- Closes a servo motor's rear end; carries a bearing, an encoder and the next housing. 1,500 a year.
- Datum: stator's rear face, z rearward, y up, mm.
- Stator: 102 H7 bore, 2.5 deep; 102×2 O-ring; outline a cross, 119 across flats 73 wide, with four scalloped corners whose walls would meet at (±37.5, ±37.5), rounded R8; 4 mm pin at (-52, -29). M6×130 bolts at (±29, ±52); their threads start at z = -101.5.
- Potted end turns: radii 29.7 to 48.1, up to z = 24.
- Bearing 47×14 from z = 9.5: 200 N radial, must slide. Behind it, a 2.2 spring (90 N) and 0.5 shim. The shaft, 14 mm there, runs on through the housing to the encoder.
- Next housing at z = 28.5: 96 bore, 4.5 deep; M5 screws at (±52, ±29); 4 mm dowel at (17, -54).
- Encoder ring Ø64.9 seats at z = 31; M3 clamps at radius 35.5, 160° and 340°.
- Wires leave at radius 38, 225° to 315°.
- At z = 32.5: M3 at (39, -0.5) and (39, 10.5); M4 earth at radius 40, 138°.
- Up to 110 °C.

The bearing, encoder and both joints need one common axis, so a single A356 piece carries them all. At 1,500 a year a gravity die pays. It forms the outline and the annular room for the end turns with 1 to 2° draft, and leaves 1.5 mm for turning.

A 6 mm web joins the rim to a central hub. It thins to 4.5 mm under the encoder recess, and to 2.9 mm between the rounded corner of the end turns' room and the root of the rear spigot. The hub's seat is 47.01 mm, so the bearing can slide. A 2 mm groove in the seat takes an O-ring that grips the outer ring against creep.

The front spigot is 101.98 mm by 2.2 mm, and the rear one 95.94 mm by 4 mm. Each stops short of the bottom of its bore, so the flat faces meet.

The encoder recess is 65 mm wide and 1.5 mm deep. One curved window, 11 mm wide at radius 40, passes all the wires. Bolt heads seat at z = 16.5, which gives the M6 bolts 130 - 101.5 - 16.5 = 12 mm of thread.

The part in CadQuery (millimetres):

```python
"""Rear housing."""

import math
import cadquery as cq

REAR_LEN = 28.5
FRAME = 119  # across flats
FLAT = 73
SCALLOP_APEX = 37.5  # where the two walls of a scallop would meet
SCALLOP_R = 8
EDGE_R = 1.2
DRAFT = 1
CORE_DRAFT = 2
STOCK = 1.5  # on machined faces of the castings
LEAD_IN = 0.5
NOSE_R = 0.4  # left in turned corners
FLANGE = 128
PITCH = {2.5: 0.45, 3: 0.5, 4: 0.7, 5: 0.8, 6: 1, 8: 1.25}
CLEAR = {2.5: 2.9, 3: 3.4, 4: 4.5, 5: 5.5, 6: 6.6}
COUNTERBORE = {4: 8, 5: 10, 6: 11}
STACK_REGISTER, STACK_SPIGOT, STACK_SPIGOT_H = 102, 101.98, 2.2  # they set the two bearings in line, and so the shaft square to the mounting face
REAR_SPIGOT = 95.94
REAR_SPIGOT_H = 4
GLAND_W = 2.7
GLAND_DEPTH = 1.5
ROOM_R = 49  # round the end turns
LOBE = (29, 52)  # middle of a lobe of the outline
TIE_BOLTS = [(a * LOBE[0], b * LOBE[1]) for a, b in ((1, 1), (-1, 1), (-1, -1), (1, -1))]
TIE_SEAT = 16.5
FEEDBACK_SCREWS = [(y, x) for x, y in TIE_BOLTS]
FEEDBACK_THREAD = 11.5
DOWEL_D = 4
DOWEL_DEPTH = 6
PIN_D = 4
PIN_DEPTH = 6
REAR_PIN = (-LOBE[1], -LOBE[0])
FEEDBACK_DOWEL = (17, -54)
REAR_BEARING = (20, 47, 14)  # 6204
FLOATING_SEAT_D = REAR_BEARING[1] + 0.01  # G6: the rear outer ring slides in it
REAR_BEARING_IN = 9.5  # from the end of the stack
WAVE_H = 2.2
SHIM = (39, 46.5, 0.5)  # between the wave washer and the aluminium; its thickness sets the preload
CREEP_GROOVE_W = 2
CREEP_GROOVE_D = 49.5
CREEP_RING_IN = REAR_BEARING_IN + REAR_BEARING[2] / 2
REAR_HUB_R, REAR_HUB_AT, WEB_T, REAR_HOLE_D = 28.5, 9.5, 6, 20
REAR_FLOOR = REAR_BEARING_IN + REAR_BEARING[2] + WAVE_H + SHIM[2]
WEB_TOP = REAR_LEN + REAR_SPIGOT_H
WINDOW_R, WINDOW_W = 40, 11  # for the leads
TEETH = 12
TOOTH_STEP = 360 / TEETH
TERMINAL_ANGLE = 6.5 * TOOTH_STEP
PHASE_ANGLES = [TERMINAL_ANGLE + TOOTH_STEP * k for k in (1, 2, 3)]
SWITCH_ANGLE = PHASE_ANGLES[-1] + TOOTH_STEP
WINDOW_ANGLES = (PHASE_ANGLES[0], SWITCH_ANGLE)
MOUNT_RING = (46, 60, 65)  # bore, body and flange
MOUNT_SUNK = 1.5
CLIP_R = 35.5
CLIP_ANGLES = (160, 340)
EARTH_R = 40
EARTH_ANGLE = 138
LINK_SCREWS = [(39, -0.5), (39, 10.5)]


def tan(degrees):
    return math.tan(math.radians(degrees))


def polar(radius, degrees):
    return radius * math.cos(math.radians(degrees)), radius * math.sin(math.radians(degrees))


def turn(point, degrees):
    return polar(math.hypot(*point), math.degrees(math.atan2(point[1], point[0])) + degrees)


def outline(points):
    """A face through corners (a, b); a third number rounds that corner."""
    corners = [p[:2] for p in points]
    sketch = cq.Sketch().polygon([*corners, corners[0]])
    for a, b, radius in (p for p in points if len(p) == 3):
        sketch = sketch.vertices(cq.selectors.NearestToPointSelector((a, b, 0))).fillet(radius).reset()
    return sketch


def turned(points):
    """Half a section through the axis, turned about it: corners (radius, z)."""
    return cq.Workplane("XZ").placeSketch(outline(points)).revolve(360, (0, 0, 0), (0, 1, 0))


def frame_corners(grow=0.0, inset=0.0):
    """The cross with four scallops, grown all round; inset then moves every wall in, square to itself."""
    half, flat, apex = FRAME / 2 + grow, FLAT / 2 + grow, SCALLOP_APEX + grow
    lean = math.atan2(apex - flat, half - apex)  # of a scallop's wall
    half -= inset
    flat -= inset * (1 - math.sin(lean)) / math.cos(lean)
    apex -= inset / (math.sin(lean) + math.cos(lean))
    edge_r, scallop_r = EDGE_R + grow - inset, SCALLOP_R - grow + inset
    quarter = [((half, flat), edge_r), ((apex, apex), scallop_r), ((flat, half), edge_r)]
    return [(*turn(p, 90 * k), r) for k in range(4) for p, r in quarter]


def drilled(d, depth):
    """A blind hole down from z = 0, with the drill's point."""
    return turned([(0, 0), (d / 2, 0), (d / 2, -depth), (0, -depth - d / 2 / tan(59))])


def drill_depth(d, thread):
    return thread + 3 * PITCH[d]


def tapped(d, thread):
    """A blind metric thread down from z = 0, in its core hole."""
    return drilled(d - PITCH[d], drill_depth(d, thread)).union(cq.Workplane("XY").circle(d / 2).extrude(-thread))


def band(inner_r, outer_r, z0, z1):
    return turned([(inner_r, z0), (outer_r, z0), (outer_r, z1), (inner_r, z1)])


CLIP_SCREWS = [polar(CLIP_R, a) for a in CLIP_ANGLES]
EARTH_SCREW = polar(EARTH_R, EARTH_ANGLE)
BEYOND = FLANGE  # a radius outside every casting


def cast_spigot(d, height, z, way):
    """A spigot with its stock, on the face at z."""
    r, face, end = d / 2 + STOCK, z + way * STOCK, z + way * (height + STOCK)
    return turned([(0, end), (r, end), (r + 0.2, face, 1.5), (r + 2.2, face), (r + 2.2, z), (0, z)])


def spigot(d, height, z, way):
    """A spigot that stands on the face at z and points that way."""
    return [(0, z + way * height), (d / 2 - LEAD_IN, z + way * height), (d / 2, z + way * (height - LEAD_IN)), (d / 2, z, NOSE_R), (BEYOND, z)]


def outside(face, way):
    """All that lies beyond a turned face."""
    far = face[0][1] + way * 4 * STOCK
    return turned([*face, (BEYOND, far), (0, far)])


def inside(bore):
    return turned([(0, bore[0][1]), *bore, (0, bore[-1][1])])


def rear_casting():
    mouth, back, slope = -STACK_SPIGOT_H - STOCK, WEB_TOP + STOCK, tan(CORE_DRAFT)
    hub_top, web = REAR_HUB_AT - STOCK, WEB_TOP - WEB_T
    seat_r, hole_r = REAR_BEARING[1] / 2 - STOCK, REAR_HOLE_D / 2 - STOCK
    length, grow = REAR_LEN + 2 * STOCK, (REAR_LEN + STOCK) * tan(DRAFT)
    small = outline(frame_corners(grow, length * tan(DRAFT)))
    large = outline(frame_corners(grow)).moved(cq.Location(cq.Vector(0, 0, length)))
    # room for the end turns round the hub, and the cored bearing seat
    core = turned([(0, mouth), (ROOM_R, mouth), (ROOM_R - slope * (web - mouth), web, 3), (REAR_HUB_R + slope * (web - hub_top), web, 3), (REAR_HUB_R, hub_top),
                   (seat_r, hub_top), (seat_r - slope * (REAR_FLOOR - REAR_HUB_AT), REAR_FLOOR - STOCK, 1.5), (hole_r, REAR_FLOOR - STOCK), (hole_r - 0.5, back), (0, back)])
    return (
        cq.Workplane("XY", origin=(0, 0, -STOCK))
        .placeSketch(small, large)
        .loft(ruled=True)
        .union(cast_spigot(STACK_SPIGOT, STACK_SPIGOT_H, 0, -1))
        .union(cast_spigot(REAR_SPIGOT, REAR_SPIGOT_H, REAR_LEN, 1))
        .cut(core)
    )


REAR_SEAT = [(REAR_HUB_R + 1, REAR_HUB_AT - 2 * STOCK), (REAR_HUB_R + 1, REAR_HUB_AT), (FLOATING_SEAT_D / 2 + LEAD_IN, REAR_HUB_AT), (FLOATING_SEAT_D / 2, REAR_HUB_AT + LEAD_IN),
             (FLOATING_SEAT_D / 2, REAR_FLOOR, NOSE_R), (REAR_HOLE_D / 2, REAR_FLOOR)]
MOUNT_RECESS = [(REAR_HOLE_D / 2, WEB_TOP - MOUNT_SUNK), (MOUNT_RING[2] / 2, WEB_TOP - MOUNT_SUNK, NOSE_R), (MOUNT_RING[2] / 2, WEB_TOP - 0.3), (MOUNT_RING[2] / 2 + 0.3, WEB_TOP)]

housing = (
    rear_casting()
    .cut(outside(spigot(STACK_SPIGOT, STACK_SPIGOT_H, 0, -1), -1))
    .cut(outside(spigot(REAR_SPIGOT, REAR_SPIGOT_H, REAR_LEN, 1), 1))
    .cut(inside(REAR_SEAT + MOUNT_RECESS))
    .cut(band(0, CREEP_GROOVE_D / 2, CREEP_RING_IN - CREEP_GROOVE_W / 2, CREEP_RING_IN + CREEP_GROOVE_W / 2))
    .cut(band(STACK_REGISTER / 2, STACK_REGISTER / 2 + GLAND_W, -STACK_SPIGOT_H, GLAND_DEPTH))
)

# the window is a slot along an arc, with round ends
start, end = WINDOW_ANGLES
inner_r, outer_r = WINDOW_R - WINDOW_W / 2, WINDOW_R + WINDOW_W / 2
tip_r, tip_angle = math.hypot(WINDOW_R, WINDOW_W / 2), math.degrees(math.atan2(WINDOW_W / 2, WINDOW_R))
window = (
    cq.Workplane("XY", origin=(0, 0, WEB_TOP))
    .moveTo(*polar(outer_r, start))
    .threePointArc(polar(outer_r, (start + end) / 2), polar(outer_r, end))
    .threePointArc(polar(tip_r, end + tip_angle), polar(inner_r, end))
    .threePointArc(polar(inner_r, (start + end) / 2), polar(inner_r, start))
    .threePointArc(polar(tip_r, start - tip_angle), polar(outer_r, start))
    .close()
    .extrude(-WEB_T - 3)
)
housing = housing.cut(window)

rear_face = cq.Workplane("XY", origin=(0, 0, REAR_LEN))
web_face = cq.Workplane("XY", origin=(0, 0, WEB_TOP))

housing = (
    housing.copyWorkplane(rear_face)
    .pushPoints(TIE_BOLTS)
    .cboreHole(CLEAR[6], COUNTERBORE[6], REAR_LEN - TIE_SEAT)
)
for x, y in FEEDBACK_SCREWS:
    housing = housing.cut(tapped(5, FEEDBACK_THREAD).translate((x, y, REAR_LEN)))
housing = housing.cut(drilled(PIN_D, PIN_DEPTH + 1).rotate((0, 0, 0), (1, 0, 0), 180).translate((*REAR_PIN, 0)))
housing = housing.cut(drilled(DOWEL_D, DOWEL_DEPTH + 1).translate((*FEEDBACK_DOWEL, REAR_LEN)))
housing = housing.copyWorkplane(web_face).pushPoints(CLIP_SCREWS + LINK_SCREWS).hole(3, WEB_T + 1)
housing = housing.copyWorkplane(web_face).pushPoints([EARTH_SCREW]).hole(4, WEB_T + 1)

result = housing
```
